- The arm of a camera robot stands on this piece, on top of a four-post steel frame.
- Posts: 40 mm square, centred at (±65, ±72) mm from the arm's axis, permanently joined from below.
- Above: a Ø149 spacer with a 60 mm bore, held by four M8 screws on a 90 mm circle at 0, 90, 180 and 270°. They reach 13 mm below its seat.
- A cable harness comes down the axis.
- A foam gasket, Ø172 outside, is pressed on the upper face all round the spacer.
- Load: 220 N m of tilting.
- Room under the cover: ±110 by ±100 mm.
- The arm is earthed through the seat.
- 150 a year.

The screws' 13 mm of reach sets the thickness: 15 mm of S235, tapped right through, needs no nuts. Laser cutting makes the outline and the opening, and the plate is then welded to the posts.

It measures 180 × 188 mm. That covers the Ø172 gasket, and leaves a ledge of 5 or 2 mm outside the posts for the weld.

A Ø60 hole matches the spacer's bore and passes the harness. The weakest section runs through that hole and two threads, where 104 mm of width is left. Half the tilting moment crosses it on each side: 110,000 / (104 × 15²/6) = 28 MPa. The seat is masked from the powder coat, so that bare metal carries the earth.

The part in build123d (millimetres):

```python
"""Frame top."""

import math
from build123d import *

TOP_PLAN = (180, 188)
TOP_T = 15
RISER_BORE = 60
RISER_BOLTS = 45


def sin(degrees):
    return math.sin(math.radians(degrees))


def cos(degrees):
    return math.cos(math.radians(degrees))


def polar(diameter, angles):
    """Points on a bolt circle."""
    return [(diameter / 2 * cos(a), diameter / 2 * sin(a)) for a in angles]


def evenly(count, start=0):
    return [start + k * 360 / count for k in range(count)]


RISER_HOLES = polar(2 * RISER_BOLTS, evenly(4))

with BuildPart() as part:
    with BuildSketch():
        RectangleRounded(*TOP_PLAN, 8)
        Circle(RISER_BORE / 2, mode=Mode.SUBTRACT)
    extrude(amount=TOP_T)
    with Locations(*RISER_HOLES):
        Hole(8 / 2)

result = part.part
```
